Two rear wheels of a toy turn on plastic sleeves in its gearbox, sometimes in opposite directions. The sleeves carry the weight. What is missing is the part through the middle that keeps both sleeves in line and holds the wheels on.

Take the toy's centre plane as zero, left positive. The sleeves have 2.1 mm bores at their narrowest. The left wheel turns freely on the part through a 2.15 mm hole, and its hub ends at +22.1 mm. The right wheel has a blind 1.58 mm hole from −20.5 to −23.6 mm and must turn with the part. Assembly is from the left, through everything, and the right wheel goes on last. The left wheel wants about 0.2 mm of end play without any adjusting.

Children will pull at the wheels, and the toy falls from 0.85 m. We need 100,000 a year.

This is a headed pin, and at this number it is cold headed from low-carbon wire, with no cutting. It is nickel plated against rust.

The shank is 2 mm, free in the 2.1 mm bores. A head 3.6 mm across and 1 mm thick keeps the left wheel on. Its underside is at +22.3 mm, 0.2 mm outside the hub.

The right end steps down to 1.6 mm over its last 3.6 mm, extruded in the same blow as the head. Its knurl stands to 1.8 mm. That still passes every 2.1 mm bore on the way in, yet bites in the 1.58 mm hole.

The tip ends at −23.6 mm, exactly at the floor of the right wheel's hole. Pressing the wheel home until it stops therefore sets the end play by itself. Overall the pin is 46.9 mm long.

The model, in build123d:

```python
"""Rear axle."""

from build123d import *

WALL = 1.6
PLAY = 0.2
WHEEL_W = 7
TRACK = 42
WHEEL_FACE = (TRACK - WHEEL_W) / 2
AXLE_D, AXLE_HEAD, AXLE_TIP = 2, (3.6, 1), (1.6, 3.1)  # the tip is knurled to 1.8, and passes every 2.1 bore; across, length in the right wheel
KEY_L = 3
AXLE_END = WHEEL_FACE + KEY_L + AXLE_TIP[1]


def turned(profile, mode=Mode.ADD):
    """A section (radius, z) revolved about z."""
    add(Solid.revolve(Face(Wire.make_polygon([(r, 0, z) for r, z in profile])), 360, Axis.Z), mode=mode)


def axle_profile():
    r, tip, (head_d, head_h) = AXLE_D / 2, AXLE_TIP[0] / 2, AXLE_HEAD
    step, under = 0.5 - WHEEL_FACE - KEY_L, WHEEL_FACE + KEY_L + WALL + PLAY
    return [(0, -AXLE_END), (tip - 0.2, -AXLE_END), (tip, 0.35 - AXLE_END), (tip, step), (r, step + 0.4), (r, under),
            (head_d / 2, under), (head_d / 2, under + head_h - 0.3), (head_d / 2 - 0.3, under + head_h), (0, under + head_h)]


with BuildPart() as axle:
    turned(axle_profile())

result = axle.part
```
